Cushion for heel strike, between the two leaf springs of a prosthetic foot.

- Datum: floor, x = 0 on the leg's axis, toward the toes.
- Above: the upper leaf's rear face, an arc of 127.5 mm radius about x = 83.4, z = 147.8. The leaf is about 48 mm wide.
- Below: the sole leaf's top, at z = 16.5 for x = -27 and 15.2 for x = -15. It swings up about a bond that ends at x = 112.
- The sole leaf should move 2 to 3 mm freely, then about 14 mm against the cushion.
- Load: 1,200 N under the heel at x = -37, which is up to 1,350 N at x = -21.
- The part must let go of the sole leaf as the body rolls forward.
- One cycle a second in walking; 300 pieces a year.

A stroke of 14 mm needs a tall block, since rubber should not be squeezed by much more than a quarter. At x = -21 there are about 56 mm between the free gap and the upper leaf, and I use them all.

The bumper is natural rubber of 70 Shore A, 32 mm wide and 28 to 30 long. It sees 1,350 / (29 × 32) = 1.5 MPa, which should compress it by roughly a quarter; the stiffness is to be tested.

- Its upper face follows the leaf's arc and is glued there. The lower end stays free, 2.5 mm above the sole leaf, which can therefore only push it. But the upper leaf slopes at about 55° there, so each heel strike also shears the glue, with 1,350 × sin 55° / (32 × 45) = 0.8 MPa. Friction alone would not hold that; the bond is to be tested for life under this load before the foot is worn.
- The lower end tapers to a tip 12 mm long before rounding, so first contact is soft and the force builds up.
- The rear face flares 2 mm toward the bottom.
- It is pressed lying on its side, in a mould that parts in the middle plane.

The part in FreeCAD (millimetres):

```python
"""Heel bumper."""

import FreeCAD as App
import Part
from FreeCAD import Vector
from math import asin, cos, radians, sin, sqrt

ADAPTER_Z = 176
ADAPTER_BACK = -39
ADAPTER_LEAN = 9
BLADE_TOP = 2.5
BLADE_SEAT = 47
BLADE_T = 11
BLADE_BACK_R = 127.5
BLADE_KNEE = 60
HEEL_X, HEEL_R, TOE_X, TOE_R = -37, 24, 140, 28  # centres and radii of the keel's round ends
SOLE_Z, SOLE_FLAT_X, HEEL_HEIGHT = 5.5, 94, 10
SOLE_T, SOLE_HEEL_T = 4, 5.5
PAD_T = 2
BUMPER_BACK, BUMPER_FLARE, BUMPER_FRONT, BUMPER_W, BUMPER_R = -34, 2, -6, 32, 3
BUMPER_TIP, BUMPER_TAPER, BUMPER_TOP, BUMPER_GAP = 12, 4, 94, 2.5  # the sole spring closes the gap at heel strike
PAD_Z = SOLE_Z + SOLE_T
BLADE_Z = PAD_Z + PAD_T
KEEL_BACK, KEEL_FRONT = HEEL_X - HEEL_R, TOE_X + TOE_R
SOLE_RISE = HEEL_HEIGHT + SOLE_HEEL_T - SOLE_T
DOWN = Vector(sin(radians(ADAPTER_LEAN)), 0, -cos(radians(ADAPTER_LEAN)))
BACKWARD = Vector(DOWN.z, 0, -DOWN.x)
BLADE_SEAT_ORIGIN = Vector(ADAPTER_BACK, 0, ADAPTER_Z)


def blade_face(behind, radius, end_z, past):
    """One face of the upper spring from the side: the straight seat, two arcs and the flat toe; it runs on by past at both ends."""
    lean, knee = radians(ADAPTER_LEAN), radians(BLADE_KNEE)
    top, foot = (BLADE_SEAT_ORIGIN + BACKWARD * behind + DOWN * down for down in (BLADE_TOP - past, BLADE_SEAT))
    bend = foot + Vector(cos(lean) - cos(knee), 0, sin(lean) - sin(knee)) * radius
    toe_radius = (bend.z - end_z) / (1 - sin(knee))
    flat = Vector(bend.x + toe_radius * cos(knee), 0, end_z)
    half = (lean + knee) / 2
    back_mid = foot + Vector(cos(lean) - cos(half), 0, sin(lean) - sin(half)) * radius
    half = (knee + radians(90)) / 2
    toe_mid = flat + Vector(-cos(half), 0, 1 - sin(half)) * toe_radius
    return [
        Part.LineSegment(top, foot).toShape(),
        Part.Arc(foot, back_mid, bend).toShape(),
        Part.Arc(bend, toe_mid, flat).toShape(),
        Part.LineSegment(flat, Vector(KEEL_FRONT + past, 0, end_z)).toShape(),
    ]


def behind_blade(reach):
    """All that lies behind and under the upper spring."""
    back = blade_face(BLADE_T, BLADE_BACK_R, BLADE_Z, reach)
    top, toe = back[0].Vertexes[0].Point, back[-1].Vertexes[-1].Point
    rest = Part.makePolygon([
        toe,
        Vector(toe.x, 0, -reach),
        Vector(top.x - reach, 0, -reach),
        Vector(top.x - reach, 0, top.z),
        top,
    ])
    room = Part.Face(Part.Wire(back + rest.Edges))
    return room.translated(Vector(0, -reach, 0)).extrude(Vector(0, 2 * reach, 0))


def rocker_z(x, flat_z, rise):
    """Height at x of a face that is flat under the forefoot and rises in an arc to the heel."""
    radius = ((SOLE_FLAT_X - KEEL_BACK) ** 2 + rise**2) / (2 * rise)
    return flat_z + radius - sqrt(radius**2 - max(SOLE_FLAT_X - x, 0) ** 2)


def sole_top(x):
    return rocker_z(x, PAD_Z, SOLE_RISE)


rear = BUMPER_BACK - BUMPER_FLARE
middle = (rear + BUMPER_FRONT) / 2
tip = [Vector(x, 0, sole_top(x) + BUMPER_GAP) for x in (middle - BUMPER_TIP / 2, middle + BUMPER_TIP / 2)]
heel, toe = Vector(rear, 0, tip[0].z + BUMPER_TAPER), Vector(BUMPER_FRONT, 0, tip[1].z + BUMPER_TAPER)
back_top = Vector(BUMPER_BACK, 0, BUMPER_TOP)

# the back leaves the top straight down and flares out to the heel
height = BUMPER_TOP - heel.z
flare_r = (BUMPER_FLARE**2 + height**2) / (2 * BUMPER_FLARE)
half = asin(height / flare_r) / 2
back_mid = back_top + Vector(cos(half) - 1, 0, -sin(half)) * flare_r

outline = Part.makePolygon([heel, *tip, toe, Vector(BUMPER_FRONT, 0, BUMPER_TOP), back_top])
side = Part.Face(Part.Wire(outline.Edges + [Part.Arc(back_top, back_mid, heel).toShape()]))
bumper = side.translated(Vector(0, -BUMPER_W / 2, 0)).extrude(Vector(0, BUMPER_W, 0))

# the four lower corners, then the rims of both sides
corners = [e for e in bumper.Edges if abs(e.CenterOfMass.y) < 1 and e.CenterOfMass.z < BUMPER_TOP - 1]
bumper = bumper.makeFillet(BUMPER_R, corners)
rims = [e for e in bumper.Edges if abs(e.CenterOfMass.y) > 1 and e.CenterOfMass.z < BUMPER_TOP - 1]
bumper = bumper.makeFillet(BUMPER_R / 2, rims)

result = bumper.common(behind_blade(BUMPER_TOP)).removeSplitter()
Part.show(result)
```
